The cap closes the spring end of an air valve and takes the return spring's thrust, 26 N at rest and 47 N switched. Zero is the body's end face, 26 x 40 mm, on the spool's axis.

- Spring: 6.9 mm outside, seated 13 mm out. It has to stay centred.
- Spool: 8.7 mm across, comes out to 8.5 mm when switched.
- Guide sleeve: its flange, 23 mm across and 1.5 mm thick, lies on the face; its 11.5 mm hub reaches 2.5 mm.
- Screws: two M4x16 at Y -9.2, Z 16 and Y 9.2, Z -16, with washers 7 mm across and 0.5 mm thick. They engage the body by 5 mm and are tightened to 0.7 Nm. Heads are 4 mm high and should not stand out.

The spring's room carries no supply pressure but must breathe, with its opening downward. Expect dust, washing water and -10 to 50 °C. We build 30,000 valves a year.

With only 47 N of spring and no air pressure to hold, a moulded cap is enough. PBT-GF30 takes up little water, so it keeps its size in washing.

The spring's seat is 13 mm out and the floor 2 mm thick, which makes the cap 15 mm long. A cup on the floor, 7.4 mm inside at its mouth, centres the spring. It is 3.5 mm high and so stays 1 mm clear of the switched spool.

Screw seats at 10.5 mm give the 5 mm of engagement. Washer and head then end flush at 15 mm. At 0.7 Nm each screw pulls about 0.7 / (0.2 x 0.004) = 875 N, or 37 MPa under its washer.

A recess 23.3 mm across and 1.6 mm deep takes the sleeve's flange. The vent slot is 2.5 mm wide and runs 1 mm deeper than this recess, so the flange cannot cover it.

Pockets from the body side thin the corners, and the outer faces have 0.5° of draft.

CAD program (FreeCAD, mm):

```python
"""End cap."""

import math
import FreeCAD as App
import Part
from FreeCAD import Vector

DRAFT, BORE_DRAFT, WALL, EDGE, SEAM = 1, 0.5, 2, 0.5, 0.2
LEFT = Vector(-1, 0, 0)
RIGHT = Vector(1, 0, 0)
FRONT, BACK = Vector(0, -1, 0), Vector(0, 1, 0)
DOWN, UP = Vector(0, 0, -1), Vector(0, 0, 1)
WIDTH = 26
HEIGHT = 40
CORNER = 0.4
TOP = HEIGHT / 2
SCREW_CLEAR = 4.3
SCREW_Y, SCREW_Z = 9.2, 16
CAP_SCREWS = [(-SCREW_Y, SCREW_Z), (SCREW_Y, -SCREW_Z)]
FLANGE_D = 23
FLANGE_ROOM = 1.6
POCKET_D = 7.2
POCKET_R = 0.7
CAP_L, CAP_SEAT = 15, 10.5
CAP_BORE, CUP_D, CUP_L, CAP_FLOOR = 20, 11, 3.5, 13
VENT_W = 2.5


def lean(length, angle=DRAFT):
    return length * math.tan(math.radians(angle))


def pin(at, way, d, length, draft=DRAFT):
    """The room that a drafted core pin leaves."""
    return Part.makeCone(d / 2, d / 2 - lean(length, draft), length, at, way)


def outline(x, corners, radius):
    """A wire across the x axis, from corners of (arc centre, normal before, normal after).

    A side whose normal changes is an arc about the x axis.
    """
    edges = []
    for (centre, before, after), (following, normal, _) in zip(corners, corners[1:] + corners[:1]):
        start = centre + after * radius
        end = following + normal * radius
        middle = centre + (before + after).normalize() * radius
        edges.append(Part.Arc(centre + before * radius, middle, start).toShape())
        if after == normal:
            edges.append(Part.LineSegment(start, end).toShape())
        else:
            middle = (start + end).normalize() * start.Length
            edges.append(Part.Arc(start, middle, end).toShape())
    wire = Part.Wire(edges)
    wire.translate(Vector(x, 0, 0))
    return wire


def rectangle_corners(width, height, radius, y=0, z=0):
    a, b = width / 2 - radius, height / 2 - radius
    return [
        (Vector(0, y + a, z - b), DOWN, BACK),
        (Vector(0, y + a, z + b), BACK, UP),
        (Vector(0, y - a, z + b), UP, FRONT),
        (Vector(0, y - a, z - b), FRONT, DOWN),
    ]


# the block has draft, and a chamfer at both ends
corners = rectangle_corners(WIDTH, HEIGHT, CORNER)
block = Part.makeLoft([
    outline(0, corners, CORNER - SEAM),
    outline(SEAM, corners, CORNER - lean(SEAM, BORE_DRAFT)),
    outline(CAP_L - SEAM, corners, CORNER - lean(CAP_L - SEAM, BORE_DRAFT)),
    outline(CAP_L, corners, CORNER - lean(CAP_L, BORE_DRAFT) - SEAM),
], True, True)

# screw seats, screw holes and round cored pockets
cuts = []
for y, z in CAP_SCREWS:
    corners = rectangle_corners(4 * (WIDTH / 2 - SCREW_Y), 4 * (TOP - SCREW_Z), EDGE,
                                math.copysign(WIDTH / 2, y), math.copysign(TOP, z))
    cuts.append(Part.makeLoft([
        outline(CAP_L, corners, EDGE),
        outline(CAP_SEAT, corners, EDGE - lean(CAP_L - CAP_SEAT, BORE_DRAFT)),
    ], True, True))
    cuts.append(pin(Vector(0, y, z), RIGHT, SCREW_CLEAR + 2 * lean(CAP_SEAT, BORE_DRAFT), CAP_SEAT, BORE_DRAFT))
    cuts.append(pin(Vector(0, math.copysign(9.6, y), math.copysign(10.2, z)), RIGHT, 2 * 1.6, CAP_FLOOR))

# the sleeve's recess
cuts.append(Part.makeCylinder((FLANGE_D + 0.3) / 2, FLANGE_ROOM, Vector(0, 0, 0), RIGHT))

# cored pockets, bounded by the wall around the flange
around = FLANGE_D / 2 + 1.3 + POCKET_R
y_min = -SCREW_Y + 10.4 / 2 + POCKET_R
y_max = WIDTH / 2 - WALL - POCKET_R
z_min = 18 / 2 + POCKET_R
z_max = TOP - WALL - POCKET_R
first = Vector(0, math.sqrt(around**2 - z_min**2), z_min)
last = Vector(0, y_min, math.sqrt(around**2 - y_min**2))
corners = [
    (first, first * (-1 / around), DOWN),
    (Vector(0, y_max, z_min), DOWN, BACK),
    (Vector(0, y_max, z_max), BACK, UP),
    (Vector(0, y_min, z_max), UP, FRONT),
    (last, FRONT, last * (-1 / around)),
]
pocket = Part.makeLoft([
    outline(0, corners, POCKET_R),
    outline(CAP_FLOOR, corners, POCKET_R - lean(CAP_FLOOR)),
], True, True)
cuts += [pocket, pocket.rotated(Vector(0, 0, 0), RIGHT, 180)]

# the vent opens downward
depth = FLANGE_ROOM + 1
half = VENT_W / 2
vent = Part.makePolygon([
    Vector(0, -half, 0),
    Vector(depth, -half + lean(depth), 0),
    Vector(depth, half - lean(depth), 0),
    Vector(0, half, 0),
    Vector(0, -half, 0),
])
cuts.append(Part.Face(vent).extrude(Vector(0, 0, -HEIGHT)))

cap = block
for tool in cuts:
    cap = cap.cut(tool)
cap = cap.cut(pin(Vector(0, 0, 0), RIGHT, CAP_BORE, CAP_FLOOR))

# a cup on the floor centres the spring
cup = pin(Vector(CAP_FLOOR, 0, 0), LEFT, CUP_D, CUP_L)
cup = cup.cut(pin(Vector(CAP_FLOOR - CUP_L, 0, 0), RIGHT, POCKET_D + 0.2, CUP_L))

result = cap.fuse(cup).removeSplitter()
Part.show(result)
```
